Each foot of a toy robot has a small gearbox between motor and rollers. The plate between motor and gears locates all the shafts. Positions are from the motor shaft (forward, up); depths are from the motor's front face toward the gears.

- Motor: 6.1 mm bearing boss, 1.6 deep.
- Brass sleeve round the motor shaft: 3 mm outside, with a 5 × 0.25 mm flange on the motor side. It must stay fixed and carries a gear.
- Two 2 mm steel gear pins at (±11.5, 0), held fast.
- Two 2 mm axles at (±25.0, −4.6), turning.
- Case dowels, 3.6 mm, at (±22.4, 8.4).
- Gears start 3.25 deep and need a face to run on.

The gears are of module 0.5, with centres 11.5 and 14.25 mm apart. Tooth force at the sleeve is up to 8.5 N. The line cannot adjust anything. Two per robot: 400,000 a year.

Gear centres depend on this part alone, so every pin, sleeve and axle hole is in one ABS moulding. The mould fixes the 11.5 and 14.25 mm distances, and nobody sets them at assembly.

The plate is 1.4 mm thick, with round pads that rise to 3.1 mm. The gears run on the pads with 0.15 mm of play, clear of the rest of the plate.

The gear pins press into 1.97 mm holes. These are blind with 1 mm of floor, so each pin stops at the right depth. The sleeve presses into a 2.96 mm hole from the motor side. Its flange lies in the recess for the motor's boss, which shuts it in once the motor is fitted.

The axles turn in 2.1 mm holes that pass through plate and pads, a bearing 2.8 mm long after a 0.3 mm lead-in. Two 3.65 mm holes fit the case's dowels.

CAD program (FreeCAD, mm):

```python
"""Gearbox plate. x is forward, y the height above the floor, and z runs from the foot's middle toward the gears:
the motor shaft is at (0, 14.6) and the motor's front face at z = 7.4."""

import math
import FreeCAD as App
import Part
from FreeCAD import Vector


def slope(degrees):
    return math.tan(math.radians(degrees))


def both_sides(points):
    """An outline that is symmetric about x = 0, from its right half."""
    return [*points, *((-p[0], *p[1:]) for p in reversed(points) if p[0])]


RIB = 1.2
DRAFT = 1.0
CLOSE_PLAY = 0.1  # on the diameter, between an axle and its hole
MODULE = 0.5
PINION_Z = 9
GEAR_Z = 37
IDLER_Z = 36
AXLE_GEAR_Z = 21
GEAR_LEAD_IN = 0.2
SHAFT_D = 2
ROLLER_D = 20
MOTOR_Z = 14.6
PIN_X, AXLE_Z = MODULE * (PINION_Z + GEAR_Z) / 2, ROLLER_D / 2
AXLE_X = PIN_X + math.sqrt((MODULE * (IDLER_Z + AXLE_GEAR_Z) / 2) ** 2 - (MOTOR_Z - AXLE_Z) ** 2)
AXLES, GEAR_PINS, MOTOR_AT = [(AXLE_X, AXLE_Z), (-AXLE_X, AXLE_Z)], [(PIN_X, MOTOR_Z), (-PIN_X, MOTOR_Z)], (0, MOTOR_Z)
MOTOR_BOSS_D = 6.1
MOTOR_BOSS_H = 1.6
EYELET_D = 3
EYELET_WALL = 0.25
MOTOR_FACE = 7.4  # from the foot's middle, as are the next sizes
PLATE_FACE, EYELET_SEAT = MOTOR_FACE + 1.4, MOTOR_FACE + MOTOR_BOSS_H + EYELET_WALL + 0.05
PAD_FACE = EYELET_SEAT + RIB  # the plate's pads, on which the gears run
AXLE_BOSS_D = 5
GEAR_PIN_SEAT = MOTOR_FACE + 1
GEARBOX_SCREWS = [(22.4, 23), (-22.4, 23)]
DOWEL_D = 3.6
GEARBOX = both_sides([(32.4, 5.7, 4), (32.4, 14.6, 4), (25.4, 18.9, 2), (25.4, 25.7, 3)])


def outline(corners, inset, z):
    """A counterclockwise polygon of corners (x, y, radius), drawn in by inset, at the height z."""
    points, count = [Vector(x, y, z) for x, y, _ in corners], len(corners)
    sides = [(points[(i + 1) % count] - points[i]).normalize() for i in range(count)]
    bends = []
    for i in range(count):
        a, b = sides[i - 1], sides[i]
        turn = math.atan2(a.cross(b).z, a.dot(b))
        half = abs(turn) / 2
        tip = points[i] + Vector(-(a + b).y, (a + b).x, 0) * (inset / (1 + a.dot(b)))
        r = corners[i][2] - inset * math.copysign(1, turn)
        bends.append([tip - a * (r * math.tan(half)), tip + (b - a).normalize() * (r / math.cos(half) - r), tip + b * (r * math.tan(half))])
    edges = []
    for bend, following in zip(bends, bends[1:] + bends[:1]):
        edges.append(Part.Arc(*bend).toShape())
        edges.append(Part.LineSegment(bend[-1], following[0]).toShape())
    return Part.Wire(edges)


def prism(corners, z0, z1):
    """The outline from z0 up to z1. It narrows upward by DRAFT."""
    return Part.makeLoft([outline(corners, 0, z0), outline(corners, (z1 - z0) * slope(DRAFT), z1)], True, True)


def peg(at, d, z0, z1):
    """A round prism, d across at z0."""
    return Part.makeCone(d / 2, d / 2 - (z1 - z0) * slope(DRAFT), z1 - z0, Vector(*at, z0))


def seat_hole(at, d, mouth, end, chamfer):
    """The seat of a steel pin, with a lead-in at its mouth."""
    way = Vector(0, 0, math.copysign(1, end - mouth))
    start = Vector(*at, mouth)
    lead_in = Part.makeCone(d / 2 + chamfer, d / 2, chamfer, start, way)
    return lead_in.fuse(Part.makeCylinder(d / 2, abs(end - mouth) - chamfer, start + way * chamfer, way))


def gearbox_plate():
    """Carries the sleeve, both gear pins and the near ends of the axles, so that one moulding sets every centre distance."""
    bosses = [peg(MOTOR_AT, MOTOR_BOSS_D + 2.6, PLATE_FACE, PAD_FACE), *(peg(at, AXLE_BOSS_D, PLATE_FACE, PAD_FACE) for at in GEAR_PINS + AXLES)]
    skin = prism(GEARBOX, MOTOR_FACE, PLATE_FACE).multiFuse(bosses).removeSplitter()
    holes = [seat_hole(at, SHAFT_D - 0.03, PAD_FACE, GEAR_PIN_SEAT, GEAR_LEAD_IN) for at in GEAR_PINS]
    holes += [seat_hole(MOTOR_AT, MOTOR_BOSS_D + 0.05, MOTOR_FACE, EYELET_SEAT, 0.3),
              Part.makeCylinder((EYELET_D - 0.04) / 2, PAD_FACE - EYELET_SEAT, Vector(*MOTOR_AT, EYELET_SEAT)),
              *(seat_hole(at, SHAFT_D + CLOSE_PLAY, MOTOR_FACE, PAD_FACE, 0.3) for at in AXLES),
              *(seat_hole(at, DOWEL_D + 0.05, MOTOR_FACE, PLATE_FACE, GEAR_LEAD_IN) for at in GEARBOX_SCREWS)]
    for hole in holes:
        skin = skin.cut(hole)
    return skin.removeSplitter()


result = gearbox_plate()
Part.show(result)
```
